At the frame end of a door closer's arm, a small link, 200,000 a year, joins two pivots that stand at right angles. One is a 7.85 mm steel pin between two ears 12 mm apart, shared with a 0.5 mm wave washer; the other, 17 mm away, is a stepped rivet, 4.85 mm and then 3.85 mm thick, through the 4 mm flat eye of a rod that reaches 6.5 mm past the rivet towards the pin. The link must turn freely on both after painting, carries the arm's pull in ordinary use, and takes a push of 870 N, or 1,260 N at worst, when the door is forced shut.

One strip can make both pivots: wrapped round the pin as an eye, with its two ends running on as legs either side of the rod. It is 2 mm DC01, pierced, blanked and bent on a multi-slide, then painted.

The push is the hard case, as it drives the pin into the gap between the legs and tries to wedge the eye open. So the eye closes 39 degrees past the pin's middle on each side. The spreading force on each leg is then F / (2 tan 39°), or 0.62 F: 540 N at 870 N of push, and 780 N at worst, where a slight set is possible and has to be tested.

The eye is 8.05 mm inside, 0.2 mm over the pin, and the legs stand 4.7 mm apart round the 4 mm flat, which leaves room for paint. At 11.2 mm wide the link fits between the ears with its washer. One leg has a 5 mm hole and the other a 4 mm hole, for the rivet's step.

CAD program (FreeCAD, mm):

```python
"""Knuckle. Pin along z at the origin, legs toward +y."""

import FreeCAD as App
import Part
from FreeCAD import Vector
from math import cos, radians, sin

RIVET_PLAY = 0.15
EYE_HOLE = 5
SHEET, KNUCKLE_L, KNUCKLE_W, KNUCKLE_GAP, KNUCKLE_LEAN, KNUCKLE_BEND_R = 2, 17, 11.2, 4.7, 39, 1  # the eye closes well past the pin's middle, to resist being wedged open when the door is forced shut
PIVOT_D = 8
LOOP_PLAY = 0.2
KNUCKLE_RIVET = (7.5, 2.2, EYE_HOLE, SHEET + KNUCKLE_GAP, 4, SHEET, 5.5, 1.6)

LOOP_R, KINK_R, LEG_X = (PIVOT_D - RIVET_PLAY + LOOP_PLAY + SHEET) / 2, KNUCKLE_BEND_R + SHEET / 2, (KNUCKLE_GAP + SHEET) / 2
KNUCKLE_RUN = ((LOOP_R + KINK_R) * cos(radians(KNUCKLE_LEAN)) - KINK_R - LEG_X) / sin(radians(KNUCKLE_LEAN))

top = KNUCKLE_L + KNUCKLE_W  # spare length, trimmed by the rounded leg ends


def outline(offset):
    """The knuckle's edges from the -x leg round to the +x leg, at the given offset from the sheet's middle."""
    loop_r, kink_r = LOOP_R + offset, KINK_R - offset
    lean = radians(KNUCKLE_LEAN)
    kink_x = LEG_X + KINK_R
    kink_y = (LOOP_R + KINK_R) * sin(lean) + KNUCKLE_RUN * cos(lean)
    loop_x, loop_y = loop_r * cos(lean), loop_r * sin(lean)

    def leg(side):
        """The edges from the loop to the end of the leg on the given side."""
        loop_end = Vector(side * loop_x, loop_y, 0)
        kink_start = Vector(side * (kink_x - kink_r * cos(lean)), kink_y - kink_r * sin(lean), 0)
        kink_mid = Vector(side * (kink_x - kink_r * cos(lean / 2)), kink_y - kink_r * sin(lean / 2), 0)
        kink_end = Vector(side * (LEG_X + offset), kink_y, 0)
        leg_end = Vector(side * (LEG_X + offset), top, 0)
        return [
            Part.makeLine(loop_end, kink_start),
            Part.Arc(kink_start, kink_mid, kink_end).toShape(),
            Part.makeLine(kink_end, leg_end),
        ]

    loop = Part.Arc(Vector(-loop_x, loop_y, 0), Vector(0, -loop_r, 0), Vector(loop_x, loop_y, 0)).toShape()
    return leg(-1)[::-1] + [loop] + leg(1)


def leg_tip(side):
    """The edge across the sheet at the end of the leg on the given side."""
    return Part.makeLine(
        Vector(side * (LEG_X + SHEET / 2), top, 0),
        Vector(side * (LEG_X - SHEET / 2), top, 0),
    )


edges = outline(SHEET / 2) + [leg_tip(1)] + outline(-SHEET / 2)[::-1] + [leg_tip(-1)]
profile = Part.Face(Part.Wire(edges))
knuckle = profile.extrude(Vector(0, 0, 2 * KNUCKLE_W)).translated(Vector(0, 0, -KNUCKLE_W))

# rounded leg ends
x, r = -KNUCKLE_W, KNUCKLE_W / 2
sides = Part.makePolygon([
    Vector(x, KNUCKLE_L, r),
    Vector(x, -KNUCKLE_L, r),
    Vector(x, -KNUCKLE_L, -r),
    Vector(x, KNUCKLE_L, -r),
])
end = Part.Arc(Vector(x, KNUCKLE_L, -r), Vector(x, KNUCKLE_L + r, 0), Vector(x, KNUCKLE_L, r)).toShape()
strip = Part.Face(Part.Wire(sides.Edges + [end])).extrude(Vector(2 * KNUCKLE_W, 0, 0))
knuckle = knuckle.common(strip)

# rivet holes, one size in each leg
rivet = Vector(0, KNUCKLE_L, 0)
knuckle = knuckle.cut(Part.makeCylinder(KNUCKLE_RIVET[2] / 2, KNUCKLE_W, rivet, Vector(-1, 0, 0)))
knuckle = knuckle.cut(Part.makeCylinder(KNUCKLE_RIVET[4] / 2, KNUCKLE_W, rivet, Vector(1, 0, 0)))

result = knuckle
Part.show(result)
```
